Design the foot for a drone's leg. The leg ends in two aluminium plates side by side, each 1.9 mm thick and 22 mm wide, with lower corners rounded by 4 mm. They lean toward each other by 1.9 degrees each going down. Six millimetres above their lower ends, their inner faces are 2.4 mm apart, and a 3.4 mm hole passes through both.

The foot has to cover those sharp ends, stay on when the aircraft drags sideways over rough grass, and be replaceable with a screwdriver. A hard landing puts 93 N on one foot. We need 80 a year.

Bare plate ends would cut into turf, so the foot spreads the load over a block 30 x 17 mm in plan, with 5 mm radii on its upright and lower edges to slide over grass. It is sintered in PA12, which is tough and needs no mould.

Two slots, open upward and 12 mm deep, take the plates. They are 2.6 mm wide for 1.9 mm metal: over 12 mm the plates lean by 0.4 mm, and straight slots have to swallow that. Each slot is 22.6 mm long.

Under the plates lies a 5 mm sole. The straight part of both edges bears on 2 x 14 x 1.9 = 53 mm², so 93 N gives 1.8 MPa, little for nylon. About 5 mm of wall stands outside each slot against side loads.

One tapping screw crosses block and plates, 6 mm above the slots' floor. Its hole is 3.4 mm for the first 4 mm and then 2.3 mm, so the thread bites mostly beyond the near wall.

CAD program (build123d, mm):

```python
"""Foot. z = 0 is its underside; the plates' lower ends stand at z = 5. At the drone's arm, z = 352, each plate's inner face lies 12.5 mm from the middle."""

import math
from build123d import *

SHEET = 1.9
CLEAR_M3 = 3.4
PILOT = 2.3
ARM_Z = 352
LEG_LEAN = 1.9
LEG_SOLE = 5
LEG_TIP = (422, 444)
LEG_CLAMP_H = 12.5
FOOT_L, FOOT_W, FOOT_H, FOOT_SCREW_Z = 30, 17, 17, 11
UP = (Align.CENTER, Align.CENTER, Align.MIN)


def leg_half_gap(z):
    return LEG_CLAMP_H + (z - ARM_Z) * math.tan(math.radians(LEG_LEAN))


with BuildPart() as foot:
    Box(FOOT_L, FOOT_W, FOOT_H, align=UP)
    fillet([*foot.edges().filter_by(Axis.Z), *foot.edges().group_by(Axis.Z)[0]], 5)
    with BuildSketch(Plane.XY.offset(LEG_SOLE)), Locations(*[(0, s * (leg_half_gap(FOOT_SCREW_Z) + SHEET / 2)) for s in (-1, 1)]):
        Rectangle(LEG_TIP[1] - LEG_TIP[0] + 0.6, SHEET + 0.7)
    extrude(amount=FOOT_H, mode=Mode.SUBTRACT)
    with Locations(Pos(0, -FOOT_W / 2, FOOT_SCREW_Z) * Rot(90, 0, 0)):
        CounterBoreHole(PILOT / 2, CLEAR_M3 / 2, 4)

result = foot.part
```
